The last gear of a robot's wheel drive sits on the axle and turns the wheel. Heights run from its inner face. The axle's seat is 4.2 mm across with a straight knurl whose crests rise another 0.1 mm, and it is 4.45 long. A bronze bush ends at 4.6 and stops the axle's outward play; another gear turns 0.6 below the datum. The driving pinion has 12 teeth, module 0.5, 20 degrees, shift +0.3, at a centre distance of 12.5 mm, and reaches from −0.6 to 4.2. In normal use the torque is under 40 N mm, but a child forcing the wheel brings 290. Play between gear and axle would show in the robot's drawings. There are two drives in a robot and 20,000 robots a year.

The centre distance asks for 38 teeth, with a shift of −0.3 to match the pinion. A forced wheel puts 290 / 9.5 = 30.5 N on the teeth. Using the pinion's full reach, a face of 4.2 mm keeps that to 30.5 / (4.2 × 0.5 × 0.33) = 44 MPa, which acetal stands.

The gear is pressed onto the knurl, which bites into a 4.16 mm bore and leaves no play. The hub is 7.4 mm across, so a 1.6 mm wall holds the press fit. It ends at 4.45, past the teeth, and so runs against the bush with 0.15 mm of play.

A solid disc 4.2 mm thick would sink and distort as it cools. A ring-shaped recess leaves a 2.2 mm web between hub and rim. Teeth and hub lie in one half of the mould, so they run true to each other.

The part in CadQuery (millimetres):

```python
"""Output gear."""

import math
import cadquery as cq

MODULE = 0.5
OUTPUT = 38
SHIFT = 0.3
THINNING = 0.04
FIRST_GEAR_Z = 2.6
GEAR_STEP = 2.8
WHEEL_FACE = 2.2
END_PLAY = 0.15
OUTPUT_Z, OUTPUT_FACE = FIRST_GEAR_Z + 3 * GEAR_STEP, 4.2
NOTCH_R = 7.4
CASE_H = 15.6
KNURL_D = 4.2
KNURL_GRIP = 0.04
KNURL_Z = (OUTPUT_Z, CASE_H - END_PLAY)
HUB_D = 7.4


def polar(radius, degrees):
    return radius * math.cos(math.radians(degrees)), radius * math.sin(math.radians(degrees))


def hole(mouth, end, d, lead=0.3):
    """A hole from the height mouth to the height end, with a lead-in."""
    way = math.copysign(1, end - mouth)
    return turned([(0, mouth), (d / 2 + lead, mouth), (d / 2, mouth + way * lead), (d / 2, end), (0, end)])


def turned(outline):
    """A solid of revolution about z, from its points (radius, height)."""
    return cq.Workplane("XZ").polyline(outline).close().revolve(360, (0, 0), (0, 1))


def gear_outline(teeth, shift):
    """Involute teeth at 20 degrees; the first points along +x."""
    pressure, pitch = math.radians(20), MODULE * teeth / 2
    base, root, tip = pitch * math.cos(pressure), pitch - MODULE * (1.25 - shift), pitch + MODULE * (1 + shift)

    def involute(r):
        angle = math.acos(base / max(r, base))
        return math.tan(angle) - angle

    def half(r):
        thickness = MODULE * (math.pi / 2 + 2 * shift * math.tan(pressure)) - THINNING
        return math.degrees(thickness / (2 * pitch) + involute(pitch) - involute(r))

    radii, step = [base + (tip - base) * share for share in (0, 0.15, 0.5, 1)], 360 / teeth

    def at(k, r, side):
        return polar(r, k * step + side * half(r))

    outline = cq.Workplane("XY").moveTo(*at(0, root, -1))
    for k in range(teeth):
        outline = (
            outline.lineTo(*at(k, base, -1))
            .spline([at(k, r, -1) for r in radii[1:]], includeCurrent=True)
            .threePointArc(at(k, tip, 0), at(k, tip, 1))
            .spline([at(k, r, 1) for r in radii[-2::-1]], includeCurrent=True)
            .lineTo(*at(k, root, 1))
            .threePointArc(at(k + 0.5, root, 0), at(k + 1, root, -1))
        )
    return outline.close()


long = KNURL_Z[1] - KNURL_Z[0]
groove = turned([
    (HUB_D / 2, OUTPUT_FACE),
    (HUB_D / 2 + 0.1, WHEEL_FACE),
    (NOTCH_R - 0.5, WHEEL_FACE),
    (NOTCH_R - 0.4, OUTPUT_FACE),
])
hub = cq.Workplane("XY").workplane(offset=OUTPUT_FACE).circle(HUB_D / 2).extrude(long - OUTPUT_FACE)

result = (
    gear_outline(OUTPUT, -SHIFT)
    .extrude(OUTPUT_FACE)
    .cut(groove)
    .union(hub)
    .cut(hole(long, 0, KNURL_D - KNURL_GRIP))
)
```
